A hollow shaft joins the motor, brake and reducer of a robot's wrist joint. Datum: z = 0 at the front bearing's rear face.

- A wire tube, 10 mm outside, runs through the shaft.
- Reducer cam, bore 14: z = −17.5 to −10.5. Seal for a 15 mm shaft: −9.5 to −6.5.
- Bearings with 15 mm bore: −5 to 0 and 32.5 to 37.5.
- Magnet rotor, bore 18, bonded: 4.5 to 17.5, inside a 30 mm stator bore.
- Brake stack, bore 18: 21 to 28.3. It is a lining, star, lining, a pressure ring that must turn with the shaft, and a disc spring of 90 N that needs a stop behind it. The linings are 26 mm across.
- Encoder hub, bore 15, from 37.5. Another part starts at 43.
- Peak torque 0.93 Nm, 3000 rpm.
- 3000 a year.

Everything slides on from one end or the other, so the diameters step up toward the middle: 14, 15 and 18 mm to a 26 mm collar, then 18 and 15 mm again. The collar stops the rotor on one side and backs the first brake lining on the other.

The shaft is turned from 42CrMo4. The cam's seat and both journals are ground in one holding, so that gear and bearings share one axis. It ends at z = 42.8, just short of the next part.

The bore is 11.5 mm, which leaves 0.75 mm round the wire tube. The thinnest wall, under the cam, is about 1.3 mm. At 0.93 Nm its shear is only some 3 MPa.

Behind the collar, two flats 16 mm apart drive the pressure ring. A groove of 17 mm diameter takes a circlip, which holds the disc spring at its set height.

The part in build123d (millimetres):

```python
"""Wrist motor shaft. The brief's z = 0 is at z = 44.5 here."""

from build123d import *

class Sizes:
    def __init__(self, **sizes):
        vars(self).update(sizes)


HAND_OFFSET = 102.5
PITCH = {2: 0.4, 2.5: 0.45, 3: 0.5, 4: 0.7, 5: 0.8, 6: 1, 8: 1.25, 10: 1.5}
CLEAR = {2: 2.4, 2.5: 2.9, 3: 3.4, 4: 4.5, 5: 5.5, 6: 6.6, 8: 9, 10: 11}
CIRCLIP = {12: (11.5, 1, 1.8), 18: (17, 1.2, 2.4), 24: (22.9, 1.2, 3), 25: (23.9, 1.2, 3), 28: (26.6, 1.5, 3.2)}  # DIN 471: groove, thickness, width
LEAD_IN = 0.5
TIGHT = 0.02
CORD = 1.5


def coupling(**given):
    c = Sizes(**given)
    c.step = 360 / c.count
    c.phase = 0.3 * c.step
    c.spigot = c.disc + c.gap
    c.cover = c.spigot + RING_LAP + BAND_WIDTH
    c.thread = c.length - c.disc + 2 * PITCH[c.m]
    c.hub = c.pcd - c.key - 1.5
    return c


RING_LAP = 1.5
BAND_WIDTH = 4
SMALL = coupling(name="Wrist", d=76, pilot=72, disc=5, gap=4, pcd=62, m=3, length=10, count=10, key=7, twist=11, lock=2.5)


def module(heavy=False, **given):
    j = Sizes(heavy=heavy, **given)
    j.gear = j.out.spigot
    j.web = j.gear + j.gear_length
    j.gear_thread = 2 * (j.gear_m + PITCH[j.gear_m])
    j.pocket = j.web + 3 * j.gear_m + 2
    j.front = j.web + j.seal[1] + LIP
    j.floor = j.front + j.bearing[2]
    j.trough = j.floor - j.turns * heavy  # the large motors' front end turns lie round the bearing's boss
    j.boss = j.bearing[1] / 2 + j.wall
    j.stack = j.trough + 1 + j.turns
    j.stack_top = j.stack + j.stack_length
    j.star = j.stack_top + j.turns + 1
    j.brake_ring = j.star + BRAKE.star + BRAKE.lining
    j.brake_clip = j.brake_ring + BRAKE.ring + j.spring.fitted
    j.rear = j.star + j.brake_room
    j.seat = j.rear + LIP
    j.deck = j.seat + j.bearing[2]
    j.board = j.deck + j.post
    j.top = j.deck + j.standoff + CAP_WALL + CAP_WELL
    j.rim = j.centre + j.neck.d / 2 + j.blend + BEAD_HEIGHT + 1
    j.sleeve = j.stator / 2 + j.wall + 1
    j.carrier = j.standoff_r + j.wall + 1
    j.post_r = j.stator / 2 - j.small_m - 1
    j.tip = j.stator / 2 - 3
    j.pin_r = j.tip - j.solenoid.pin / 2 - 1
    j.flats = j.rotor_seat - 2 * BRAKE.flat
    j.track = j.bearing[0] / 2 + 5.5
    j.ring_bore = 2 * (j.track - ENCODER.wall)
    j.wire_way = j.notch / 2 + 1
    j.tie_post = (j.standoff_r - 1, -j.wire_way - 3)
    j.tube_pcd = j.tube_flange - 7
    j.o_ring = round((j.flex + j.gear_pcd - CLEAR[j.gear_m]) / 2 - CORD)
    return j


LIP = 1.5
BRAKE = Sizes(star=2.8, lining=1, ring=2, flat=1, play=0.2, teeth=6, stroke=3)
BEAD_HEIGHT = 3
CAP_WALL = 2.2
CAP_WELL = 3.3
CAM_FIT = 0.03
ENCODER = Sizes(ring=3, wall=2, motor=4, output=8.5, top=15.5, shaft_end=3.8, m=2, screw=4, screw_z=(2.3, 13.6), angles=(135, 225))  # motor, output, top, shaft_end and screw_z are heights over j.deck, which is z = 39 in the brief
SMALL_SOLENOID = Sizes(name="Small", d=10, height=10, m=6, nose=6.5, pin=3, grams=6)
WRIST_DRIVE = dict(
    name="Wrist", out=SMALL, wall=2.6, sweep=15, rib=2.6,
    size=17, gear_d=66, gear_length=26, gear_pcd=58, gear_m=3, gear_screw=25, gear_count=10, hub=50, hub_pilot=28, hub_pcd=39, hub_m=4, hub_screw=12, hub_count=6, race=11, flex=43, teeth=7,
    stator=50, bore=30, stack_length=13, turns=3.5, bearing=(15, 24, 5), bearing_name="6802", seal=(23, 3), rotor_seat=18, shaft_bore=11.5, tube=(10, 0.8), tube_flange=25,
    collar=13, brake_room=10.5, spring=Sizes(thick=0.35, free=1, fitted=0.5, newtons=90), tube_bearing=(12, 18, 4), tube_bearing_name="6701", bundle=4,
    small_m=2.5, solenoid=SMALL_SOLENOID, standoff_r=31.4, board_r=34, board_flat=27, board_hole=11, notch=10, lead_r=28,
    ratio=100, rated=30, peak=70, watts=130, amps=2.7, grams=(300, 150, 45, 125, 48))
WRIST = module(shell="Wrist", neck=SMALL, barrel=80, centre=60, reach=HAND_OFFSET - 60, blend=3.5, standoff=32, post=18, **WRIST_DRIVE)


def section(points):
    """Half section of a round piece, from (radius, z) corners."""
    with BuildSketch(Plane.XZ) as sketch:
        Polygon(*points, align=None)
    return sketch.sketch


def ring(inside, outside, z0, z1):
    return [(inside / 2, z0), (outside / 2, z0), (outside / 2, z1), (inside / 2, z1)]


def shaft_profile(j):
    """From the wave generator's seat over seal, bearing, rotor, the brake's collar and seat to the rear journal."""
    seat, nose, rotor, bore = (j.bearing[0] + TIGHT / 2) / 2, (j.bearing[0] - 1 + CAM_FIT) / 2, j.rotor_seat / 2, j.shaft_bore / 2
    start, step, end, face = j.web - j.teeth - 1, j.web - 1, j.deck + ENCODER.shaft_end, j.star - BRAKE.lining
    return [(bore, start), (nose - 0.3, start), (nose, start + 0.6), (nose, step), (seat, step + 0.8), (seat, j.floor), (rotor - 0.3, j.floor), (rotor, j.floor + 0.3), (rotor, j.stack_top),
            (j.collar, j.stack_top), (j.collar, face), (rotor, face), (rotor, j.rear - LEAD_IN), (rotor - LEAD_IN, j.rear), (seat, j.rear), (seat, end - LEAD_IN), (seat - 0.3, end), (bore, end)]


def circlip_groove(d, z):
    """For a circlip that is pushed up against its wall."""
    groove, thick, _ = CIRCLIP[d]
    return ring(groove, d + 1, z - 0.1, z + thick)


j = WRIST

with BuildPart() as part:
    revolve(section(shaft_profile(j)), Axis.Z)
    revolve(section(circlip_groove(j.rotor_seat, j.brake_clip)), Axis.Z, mode=Mode.SUBTRACT)
    with BuildSketch(Plane.XY.offset(j.brake_ring - BRAKE.lining / 2)):  # two flats drive the brake ring
        with PolarLocations(j.flats / 2, 2, 90):
            Rectangle(2 * BRAKE.flat, j.rotor_seat, align=(Align.MIN, Align.CENTER))
    extrude(amount=j.brake_room, mode=Mode.SUBTRACT)

result = part.part
```
